In a robot's elbow, a vacuum tube and a cable come up through a fixed post and wind round it in a flat coil, which opens and closes as the arm moves. The tray carries that coil and also holds down the belt pulley beneath it.

The pulley's top face is the datum. A belt runs 0.2 mm below it, out past the tray's edge. The leads lie one on the other, 3.5 mm high together. A lid turns 4.5 mm above the datum, and a round wall 71 mm across turns about the tray. The leads leave the coil over the tray's edge, through a gate 8 mm wide in that wall, and then dive between the belt's two runs.

The post's bore is 10 mm. Three M2 screws go down through the pulley on 7.5 mm radius, at 115°, 205° and 295°. The leads need the sector from -40° to 60° to leave the bore. The innermost turn must stay at least 12 mm from the axis. Rubbing must make no dust. 250 a year.

Height decides this part. Of the 4.5 mm under the lid the leads take 3.5, so the floor can be 0.8 mm thick and 0.2 mm is left over them. A floor that thin must still carry the screws, so it has a hub in the middle, 4.2 mm high and 24 mm across. The hub takes the countersunk M2 heads and keeps the innermost turn at 12 mm radius. It stops 0.3 mm under the lid.

The disc is 70 mm across, 0.5 mm short of the turning wall, which is too narrow a gap for the 2 mm tube or the cable to slip into. The hub's bore is 9 mm. The floor's is 10 mm like the post's, so no ledge stands over the post's bore where the leads turn out. The hub is open from -42° to 60°, with its corners rounded to 1.5 mm, which lets the leads turn out of the bore.

I mill it from 5 mm 6061 sheet in one piece and have it hard anodised, since the leads slide on it for the robot's whole life.

Sharp upper edges on the floor would shave the leads and make dust: at the bore, where the leads turn out, and at the rim, where they sweep along with the wall's gate. So I round both edges to 0.4 mm before the tray is anodised. At the rim this widens the gap to 0.9 mm at the top, still less than the 1.5 mm cable. A tube pressed against the wall rests on the floor at 34.5 mm radius, 0.1 mm inside the round.

The model, in CadQuery:

```python
"""Coil tray. It is the floor of the coil's room, above the belt, and clamps the post pulley."""

import math
import cadquery as cq

CLEARANCE = {1.6: 1.8, 2: 2.4, 3: 3.4, 4: 4.5, 5: 5.5, 6: 6.6}
SUNK_HEAD = 2.24  # ISO 10642, in diameters


def polar(radius, angle):
    return (radius * math.cos(math.radians(angle)), radius * math.sin(math.radians(angle)))


ELBOW_WELL_D = 71
POST_BORE, POST_BOLT_R = 10, 7.5
TRAY_D, TRAY_T, TRAY_BORE, TRAY_HUB_D, TRAY_H, TRAY_GATE = ELBOW_WELL_D - 1, 0.8, 9, 24, 4.2, (-42, 60)
TRAY_EDGE = 0.4  # rounds the floor's upper edges, over which the leads rub
POST_BOLT_AT = [polar(POST_BOLT_R, a) for a in (115, 205, 295)]
TRAY_SCREW_D = 2


def tray_hub():
    """The leads come up its bore, leave by its gate and wind round it."""
    gate = (
        cq.Workplane("XY")
        .polyline([(0, 0), *[polar(TRAY_D, angle) for angle in TRAY_GATE]])
        .close()
        .extrude(TRAY_H)
    )
    return (
        cq.Workplane("XY")
        .circle(TRAY_HUB_D / 2)
        .circle(TRAY_BORE / 2)
        .extrude(TRAY_H)
        .cut(gate)
        .edges("|Z")
        .fillet(1.5)
    )


floor = (
    cq.Workplane("XY")
    .circle(TRAY_D / 2)
    .circle(POST_BORE / 2)
    .extrude(TRAY_T)
    .faces(">Z")
    .edges()
    .fillet(TRAY_EDGE)
)

result = (
    floor.union(tray_hub())
    .faces(">Z")
    .workplane(origin=(0, 0, 0))
    .pushPoints(POST_BOLT_AT)
    .cskHole(CLEARANCE[TRAY_SCREW_D], SUNK_HEAD * TRAY_SCREW_D, 90)
)
```
